The mower's front wheels are hollow and open on their inboard side, where they pack with wet clippings. Please close that side.

Datum: the wheel's axis and the plane of the hub's rim, with depth going into the wheel. The hub's mouth is 61.7 mm across. In its middle a bearing boss, 23.6 mm across, begins 2.5 mm deep; the bearing has to stay free. Two posts of 4.8 mm, 22 mm either side of the axis, end 1.6 mm deep and are cored for 2.2 mm screws. Four ribs begin 6.5 mm deep. On the outside a fixed stem passes 5.5 mm from the rim's plane.

The wheel turns at about 110 rpm, in grass, water and grit, and the part turns with it. It carries no load but its own weight and the odd twig. 40,000 a year.

The disc lies inside the hub's mouth, flush with the rim, so the fixed stem keeps its 5.5 mm apart from the two low screw heads. The posts end 1.6 mm deep, and that sets its thickness.

It is 61.3 mm across, 0.2 mm clear of the mouth all round. A disc that thin would warp and let grass in at its edge, so a ring 1.4 mm thick runs round its inner side to 3.5 mm deep. It stiffens the edge, centres the disc, and makes a longer path for grit. It stays 3 mm above the hub's ribs.

The centre hole is 25.2 mm wide. That clears the bearing boss, and the bearing can be reached and rinsed. Two 2.4 mm holes take the screws.

Polypropylene doesn't soak up water and wet grass wipes off it. The disc is injection-moulded with all features drawing along the axis.

The model, in CadQuery:

```python
"""Caster disc. Closes the wheel's inboard side; z = 0 on the hub's rim."""

import math
import cadquery as cq

RIB_DRAFT = math.tan(math.radians(0.6))  # ribs, bosses and bores
THIN_WALL = 2.5
CASTER_W = 35
CASTER_RIM = 33
DISC_T, DISC_SCREWS = 1.6, [(-22, 0), (22, 0)]


mouth = CASTER_RIM - THIN_WALL + RIB_DRAFT * (CASTER_W - THIN_WALL)
disc = (
    cq.Workplane("XZ")
    .polyline([(12.6, 0), (mouth - 0.2, 0), (mouth - 0.3, 3.5), (mouth - 1.7, 3.5), (mouth - 1.8, DISC_T), (12.6, DISC_T)])
    .close()
    .revolve(360, (0, 0, 0), (0, 1, 0))
)
screws = cq.Workplane("XY").pushPoints(DISC_SCREWS).circle(1.2).extrude(DISC_T)

result = disc.cut(screws)
```
